A benchtop soldering robot needs a housing for its controller board, fixed beside the left bar of its base; 150 are needed a year. Take the bar's lower inner front corner as datum, x right, y back, z up: the 40 x 40 bar fills x = -40 to 0, its front end has M5 threads at (x, z) = (-30, 30) and (-10, 10), and a slot for M4 nuts runs along its inner side at z = 10. The 86 x 104 board is centred at (56.5, 52.2) with its top at z = 6.6, on M3 standoffs at (17.5, 8.2), (49.5, 8.2), (17.5, 100.2), (95.5, 100.2) and (95.5, 24.2); its USB and card sockets face forward at x = 71 and 87, a lid with a fan is screwed on at x = 8.2 and 104.8, y = 7 and 105, leads leave at the rear, and the room ends at x = 115, y = 130 and z = 40, with the table at z = -2.

The housing carries little load but must locate a board, a lid and two sockets, so one folded sheet does it: 1.5 mm DC01 steel, laser-cut, bent five times and powder coated.

- The front runs 40 mm past the left wall and covers the bar's end, where two 5.5 mm holes take the M5 screws.
- A third screw holds the left wall to the bar's slot at y = 123. The right wall stops at y = 116, so a driver reaches that screw from the side.
- Both walls end in inward flanges, 13 mm wide overall, with their tops at z = 38.5. They take clinch nuts for the lid, and a 1.5 mm lid then ends level with the bar.
- The back stays open for the leads.
- Eight slots of 40 x 3 mm in the floor let air out. The table is only 2 mm below, so the open back matters too.

CAD program (CadQuery, mm):

```python
"""Controller box. About the lower inner corner of the left base's front end."""

import cadquery as cq

CELL = 20
CLEAR = {2.5: 2.7, 3: 3.4, 4: 4.5, 5: 5.5, 8: 8.5}  # clearance holes
CLINCH_D = 4.2  # shank of the self-clinching nuts and standoffs
PANEL_BOLTS = [(CELL / 2, CELL / 2), (-CELL / 2, -CELL / 2)]  # outward, up
PCB_T = 1.6
SHEET_T = 1.5
BOX_W, BOX_L, BOX_H, BOX_FLANGE, BOX_SIDE_SCREW = 113, 130, 40, 13, (123, 10)
LID_SCREWS = [(x, y) for x in (8.2, BOX_W - 8.2) for y in (7, 105)]
USB_X, CARD_X = 71, 87
MAIN_AT = (BOX_W / 2, 52.2)
STANDOFF_L = 5
MAIN_HOLES = [(-39, -44), (-7, -44), (-39, 48), (39, 48), (39, -28)]
NX, NZ = (-1, 0, 0), (0, 0, -1)


def rounded(u0, u1, v0, v1, radius, depth):
    """A block with rounded corners, from the front panel's inner face toward the viewer."""
    return (
        cq.Workplane("XZ")
        .center((u0 + u1) / 2, (v0 + v1) / 2)
        .rect(u1 - u0, v1 - v0)
        .extrude(depth)
        .edges("|Y")
        .fillet(radius)
    )


def bend(centre, axis, radial, length, radius, thickness, angle=90):
    """A bend in sheet: it starts on the side 'radial' of its axis and turns right-handed about it."""
    plane = cq.Plane(origin=centre, xDir=radial, normal=cq.Vector(radial).cross(cq.Vector(axis)))
    return (
        cq.Workplane(plane)
        .moveTo(radius, 0)
        .rect(thickness, length, centered=False)
        .revolve(angle, (0, 0), (0, 1))
    )


t, knee, shelf = SHEET_T, 2 * SHEET_T, BOX_H - SHEET_T

floor = (
    cq.Workplane("XY")
    .polyline([
        (knee, knee + 1.5), (knee + 2, knee + 1.5), (knee + 2, t), (BOX_W - knee - 2, t),
        (BOX_W - knee - 2, knee + 1.5), (BOX_W - knee, knee + 1.5), (BOX_W - knee, BOX_L - 1), (knee, BOX_L - 1),
    ])
    .close()
    .extrude(t)
)
panel = (
    cq.Workplane("XZ")
    .polyline([
        (-2 * CELL, 0.8), (knee, 0.8), (knee, knee + 1), (knee + 2, knee + 1), (knee + 2, knee),
        (BOX_W - knee - 2, knee), (BOX_W - knee - 2, knee + 1), (BOX_W, knee + 1),
        (BOX_W, BOX_H - 0.3), (-2 * CELL, BOX_H - 0.3),
    ])
    .close()
    .extrude(t)
    .edges("|Y and (<X or >Z)")
    .fillet(1)
)
part = floor.union(bend((BOX_W - knee - 2, t, knee), NX, NZ, BOX_W - 2 * knee - 4, t, t)).union(panel)

for side, x, nose, end in ((1, 0, 2.5, BOX_L - 1), (-1, BOX_W, 0.5, BOX_L - 14)):
    inner, start, stop = x + side * knee, knee + 1.5, BOX_L - 18
    wall = (
        cq.Workplane("YZ", origin=(x, 0, 0))
        .polyline([
            (start, knee), (end, knee), (end, 20), (stop, 24),
            (stop, shelf - knee), (nose, shelf - knee), (nose, knee + 2), (start, knee + 2),
        ])
        .close()
        .extrude(side * t)
    )
    flange = (
        cq.Workplane("YZ", origin=(inner, nose, shelf - t))
        .rect(stop - nose, t, centered=False)
        .extrude(side * (BOX_FLANGE - knee))
    )
    part = (
        part
        .union(bend((inner, start if side > 0 else end, knee), (0, side, 0), NZ, end - start, t, t))
        .union(wall)
        .union(bend((inner, nose if side > 0 else stop, shelf - knee), (0, side, 0), (-side, 0, 0), stop - nose, t, t))
        .union(flange)
    )

part = part.cut(
    cq.Workplane("XZ")
    .pushPoints([(-CELL - x, CELL + z) for x, z in PANEL_BOLTS])
    .circle(CLEAR[5] / 2)
    .extrude(t)
)
part = part.cut(cq.Workplane("YZ").center(*BOX_SIDE_SCREW).circle(CLEAR[4] / 2).extrude(t))

deck = STANDOFF_L + PCB_T
part = part.cut(rounded(USB_X - 4.5, USB_X + 4.5, deck - 0.3, deck + 4.6, 1, t))
part = part.cut(rounded(CARD_X - 6.5, CARD_X + 6.5, deck - 0.3, deck + 2.2, 0.5, t))

part = part.cut(
    cq.Workplane("XY").center(*MAIN_AT).pushPoints(MAIN_HOLES).circle(CLINCH_D / 2).extrude(t)
)
part = part.cut(
    cq.Workplane("XY", origin=(0, 0, shelf)).pushPoints(LID_SCREWS).circle(CLINCH_D / 2).extrude(-t)
)

# air outlets
part = part.cut(
    cq.Workplane("XY").center(BOX_W / 2, 70).rarray(8, 1, 8, 1).slot2D(40, 3, 90).extrude(t)
)

result = part
```
